A wheel centre that slides over its own gearmotor and comes off by hand. Datum: wheel axis, z outboard from the arm's face, mm.

- Arm: nothing below z 1.
- Gearmotor: drum R19 up to z 9.3, from there narrowing to R18.8 at z 26.8, where it ends.
- Coupling: drives through three 56° sectors, R18.3, z 27.1 to 29. Above them its lugs reach R16.
- Tyre: stretched on, centred at z 19.9. Beads seat at R28.5, 29.4 across; its inside has a channel 20 wide, R29.6 at the sides and vaulted to R31.2 in the middle.
- Locking dial: lies on the outer face, z 35.7, flange R23, and turns 50° between stops. Its skirt, R17.9, reaches down to z 31.15. The skirt has three 62° grooves, floor R17.35, above z 32.4, centred 72°, 192° and 312° from the grip bar, by which the wheel must keep the opened dial. Three 20° stop lugs, R19.9 to 21.9, hang 1.3 below its flange, centred 5°, 125° and 245° from its grip bar; angles run anticlockwise seen from outside, and so does the dial when it opens. Locked, its bar stands 40° on from the middle of a gap between the coupling's sectors. A ball plunger, Ø3 × 7, at R20.9 holds it.

Loads: 0.22 N m, 20 N on the tyre. 80,000 a year.

The loads are small and the wheel is seen from all sides, so it is moulded in ABS. Its bore narrows from R19.5 to R19.2 and clears the drum by about 0.4 mm.

Tube and outer barrel are joined by the outer face and by ten ribs, 1.7 mm thick at the face and 1 mm at their free edge. The pockets between them open toward the arm, where the core draws. A raised land, R29.6 and 20 mm wide, fits the width of the tyre's channel and keeps the tyre from walking off sideways; under the vault up to 1.6 mm stays free. The mould parts at its crown, so the tyre hides the line.

A 2 mm web stops against the coupling. Three dogs stand between the sectors, with 0.9° of play. Each takes 0.22 N m / 17.3 mm / 3 = 4.2 N.

Three sprung fingers with barbs at R17.5 hook into the dial's grooves and keep it in the wheel. They lean 3°, so that the blades that form their barbs can draw. Slots in the face end the dial's turn, and a blind hole takes the plunger.

The part in build123d (millimetres):

```python
"""Rim."""

import math
from build123d import *

CUT = Mode.SUBTRACT
DRAFT = 1
ROOT_R = 0.5
HOOK_LEAN = 3
TYRE_W = 29.4
SECTOR_Z = (27.1, 29)
LUG_R = 16
LUG_Z = (32.5, 34.2)
LUG_ARC = 56
DOG_PLAY = 0.9
STOP_ARC = 20
PLUNGER_D = 3
PLUNGER_L = 7
RIM_R, RIM_W, RIM_Z, RIM_RIBS, RIM_BORE_R = 28.5, 33.7, 2, 10, 19.5
RIM_FACE, TYRE_Z, LAND_R, LAND_W = RIM_Z + RIM_W, 19.9, 29.6, 20
WEB_Z = (SECTOR_Z[1], 31)
DIAL_R = 23
DIAL_SKIRT_R = 17.9
DIAL_SWING = 50
DIAL_DETENT_R = 20.9
DIAL_STOP_R, DIAL_STOPS = (19.9, 21.9), (5, 125, 245)
DIAL_SET = 40  # from the rim's x axis to the grip bar, when locked; the bars stand along the arms
FINGERS, FINGER_ARC, FINGER_R, FINGER_Z, BARB_R = (17, 137, 257), 10, (18.2, 19.3), (28.4, 33.9), 17.5  # they keep the opened dial in the rim


def polar(r, angle):
    return r * math.cos(math.radians(angle)), r * math.sin(math.radians(angle))


def outline(*corners):
    """A polygon; a third number rounds that corner."""
    if sum(a[0] * b[1] - b[0] * a[1] for a, b in zip(corners, corners[1:] + corners[:1])) < 0:
        corners = corners[::-1]
    with BuildSketch() as s:
        Polygon(*[c[:2] for c in corners], align=None)
        for x, y, radius in (c for c in corners if len(c) == 3):
            fillet(s.vertices().sort_by_distance((x, y, 0))[0], radius)
    return s.sketch


def rect(w, h, r=0, at=(0, 0)):
    with BuildSketch() as s, Locations(at):
        RectangleRounded(w, h, r) if r else Rectangle(w, h)
    return s.sketch


def disc(r, at=(0, 0)):
    with BuildSketch() as s, Locations(at):
        Circle(r)
    return s.sketch


def sector(r0, r1, middle, arc):
    a, b = middle - arc / 2, middle + arc / 2
    with BuildSketch() as s:
        with BuildLine():
            Line(polar(r0, a), polar(r1, a))
            ThreePointArc(polar(r1, a), polar(r1, middle), polar(r1, b))
            Line(polar(r1, b), polar(r0, b))
            ThreePointArc(polar(r0, b), polar(r0, middle), polar(r0, a))
        make_face()
    return s.sketch


def prism(sketch, z0, z1, draft=0, on=Plane.XY):
    """The sketch, drawn at z0 above the plane, carried to z1; it narrows on the way by the draft."""
    face = Pos(0, 0, z0) * sketch.face()
    face = on * (face if face.normal_at().Z * (z1 - z0) > 0 else -face)
    way = face.normal_at() * abs(z1 - z0)
    return Solid.extrude_taper(face, way, draft) if draft else Solid.extrude(face, way)


def pad(sketch, z0, z1, draft=0, on=Plane.XY, mode=Mode.ADD):
    add(prism(sketch, z0, z1, draft, on), mode=mode)


def pocket(sketch, z0, z1, draft=0, on=Plane.XY):
    pad(sketch, z0, z1, draft, on, CUT)


def posts(places, r, z0, z1, draft=0, on=Plane.XY, mode=Mode.ADD):
    """Round bosses of radius r at z0 that narrow toward z1."""
    r1, h = r - abs(z1 - z0) * math.tan(math.radians(draft)), abs(z1 - z0)
    planes = [Plane((x, y, z0), x_dir=(1, 0, 0), z_dir=(0, 0, z1 - z0)) for x, y in places]
    add([on.location * (Solid.make_cone(r, r1, h, p) if draft else Solid.make_cylinder(r, h, p)) for p in planes], mode=mode)


def holes(places, r, z0, z1, draft=0, on=Plane.XY):
    posts(places, r, z0, z1, draft, on, CUT)


def turn(*corners, mode=Mode.ADD):
    """A profile of (radius, z) corners, revolved about Z."""
    revolve(Plane.XZ * outline(*corners), Axis.Z, mode=mode)


def inside_corners(part, longer=0):
    """The edges above that length at which two faces meet in a sharp inside corner."""
    solid, faces, corners = part.solid(), {}, ShapeList()
    for face in solid.faces():
        for edge in face.edges():
            faces.setdefault(edge, []).append(face)
    for edge, met in faces.items():
        if len(met) == 2 and edge.length > longer:
            a, b = (face.normal_at(edge @ 0.5) for face in met)
            if a.get_angle(b) > 45 and solid.is_inside(edge @ 0.5 + (a - b) * 0.02):
                corners.append(edge)
    return corners


FRONT = Plane.XZ  # a sketch's y points along z; offsets go toward -y


def plunger_hole(at, mouth, way):
    holes([at], PLUNGER_D / 2 + 0.12, mouth, mouth + way * PLUNGER_L, 0.6)


def stop_slots(radii, lugs, swing, face, way):
    """Their ends stop a lock's three lugs, shut and open."""
    for a in lugs:
        pocket(sector(radii[0] - 0.25, radii[1] + 0.25, a + swing / 2, STOP_ARC + swing), face - way, face + way * 1.4)


def finger_room(a):
    """The free room beside and behind one of the rim's fingers."""
    return prism(Rot(0, 0, a) * rect(4.8, 5.6, 0.4, at=(FINGER_R[1] - 1.55, 0)), RIM_FACE + 0.1, FINGER_Z[0], 0.7)


def barb_window(a):
    """Through web and dog, narrowing up to a finger's barb; the finger leans with it."""
    return prism(sector(LUG_R + 0.1, FINGER_R[0] - 0.05, a, FINGER_ARC + 1), LUG_Z[0], SECTOR_Z[0], -HOOK_LEAN)


barrel, tube, face, edge = RIM_R - 2.3, RIM_BORE_R + 1.4, RIM_FACE - 2.2, TYRE_Z - TYRE_W / 2 - 0.4
land = (TYRE_Z - LAND_W / 2, TYRE_Z + LAND_W / 2)
with BuildPart() as rim:
    turn((RIM_BORE_R + 0.3, RIM_Z), (RIM_BORE_R, RIM_Z + 0.3), (RIM_BORE_R - 0.3, WEB_Z[0], ROOT_R), (LUG_R + 0.3, WEB_Z[0]), (LUG_R + 0.3, WEB_Z[1]),
         (DIAL_SKIRT_R + 0.2, WEB_Z[1]), (DIAL_SKIRT_R + 0.3, RIM_FACE), (DIAL_R + 0.3, RIM_FACE, 4), (RIM_R - 0.05, TYRE_Z + TYRE_W / 2 + 0.2, 0.4),
         (RIM_R + 0.05, land[1]), (LAND_R - 0.15, land[1] - 0.5), (LAND_R, TYRE_Z), (LAND_R - 0.15, land[0] + 0.5), (RIM_R + 0.05, land[0]), (RIM_R - 0.05, edge, 0.4),
         (barrel + 0.4, edge), (barrel, face - 0.4, 1), (tube + 0.4, face, 1), (tube, RIM_Z))
    profile = outline((tube - 0.5, RIM_Z + 0.2), (barrel + 0.9, edge + 0.5), (barrel + 0.9, face + 0.3), (tube - 0.5, face + 0.3))
    rib = prism(profile, -1, 1, on=FRONT) & prism(rect(12, 1.7, at=((barrel + tube) / 2, 0)), face + 0.5, RIM_Z, 0.65)
    add([Rot(0, 0, 360 * k / RIM_RIBS) * rib for k in range(RIM_RIBS)])
    fillet([e for e in inside_corners(rim.part, 20) if e.geom_type != GeomType.CIRCLE], ROOT_R)
    for a in (0, 120, 240):  # dogs between the coupling's sectors
        pad(sector(LUG_R + 0.3, RIM_BORE_R + 0.3, a, 120 - LUG_ARC - DOG_PLAY), WEB_Z[0], SECTOR_Z[0] + 0.1)
    add(prism(disc(2.7, (DIAL_DETENT_R, 0)), face + 0.5, RIM_FACE - PLUNGER_L - 1.3, DRAFT) - prism(disc(RIM_BORE_R + 0.5), 0, RIM_FACE))
    plunger_hole((DIAL_DETENT_R, 0), RIM_FACE, -1)
    stop_slots(DIAL_STOP_R, [a + DIAL_SET for a in DIAL_STOPS], DIAL_SWING, RIM_FACE, -1)
    finger = outline((BARB_R, FINGER_Z[0] - 0.4), (FINGER_R[1] + 0.15, FINGER_Z[0] - 0.4), (FINGER_R[1] - 0.1, FINGER_Z[1]), (FINGER_R[0], FINGER_Z[1]), (BARB_R, LUG_Z[0] + 0.3))
    for a in FINGERS:
        add(finger_room(a), mode=CUT)
        revolve(Rot(0, 0, a - FINGER_ARC / 2) * (Plane.XZ * finger), Axis.Z, FINGER_ARC)
        add(barb_window(a), mode=CUT)

result = rim.part
```
